- Top of a ground stand for a spacecraft: it joins four legs below to a round drum above.
- Datum: the stand's axis.
- Drum: steel, 950 mm inside, 4 mm wall, upright.
- Legs: steel tubes of 180 mm, 4 mm wall, every 90°. They splay outwards at 38° from upright, and their axes meet the underside at 590 mm radius. Welding closes both their ends.
- The engine hangs through the middle: its shield is 580 mm across, and people need to reach round it.
- Load: 483 kg of spacecraft; two opposite legs may carry it all, 2.4 kN each.
- Workshop use, painted; one a year.

The slanted legs end in ellipses 228 mm long, so their inner walls come to 476 mm radius, right under the drum's wall. The load passes through the plate from wall to wall, but the legs lean, so each also pushes the plate inwards with about 2.4 kN × tan 38° = 1.9 kN. If the plate's ring took two opposite pushes without the drum's help, it would bend with 0.318 × 1.9 kN × 495 mm = 0.30 kN m, which is 72 MPa in its section of 50 × 10 mm. Steel S235, 10 mm thick, bears that three times over and stays flat enough to weld to.

The outline is a ring with four arms. The ring runs from 940 to 1,040 mm in diameter, which gives the drum's wall metal on both sides for its welds and leaves the middle open round the engine. The arms are 250 mm wide and reach 715 mm from the axis, so there is a ledge round each leg, 11 mm at its tip and 35 mm at its sides. Their corners are rounded to 40 mm, for people walk past them. The laser leaves sharp edges where hands reach, so all of them get a chamfer of 0.3 mm, which is not drawn.

A 5.5 mm hole over each leg lets it breathe while it is welded shut. All of it is one laser-cut piece of about 28 kg.

The part in CadQuery (millimetres):

```python
"""Trolley table."""

import cadquery as cq

LEG_TOP_R = 590
TABLE_T = 10
TABLE_D = 1040
TABLE_BORE = 940
TABLE_ARM_W = 250
LEG_VENT_D = 5.5  # through the table, into each welded leg

arm = (
    cq.Workplane("XY")
    .box(2 * LEG_TOP_R + TABLE_ARM_W, TABLE_ARM_W, TABLE_T, centered=(True, True, False))
    .edges("|Z")
    .fillet(40)
)

table = cq.Workplane("XY").circle(TABLE_D / 2).extrude(TABLE_T)
for angle in (45, 135):
    table = table.union(arm.rotate((0, 0, 0), (0, 0, 1), angle))

result = (
    table.faces(">Z")
    .workplane(origin=(0, 0, TABLE_T))
    .hole(TABLE_BORE)
    .polarArray(LEG_TOP_R, 45, 360, 4)
    .hole(LEG_VENT_D)
)
```
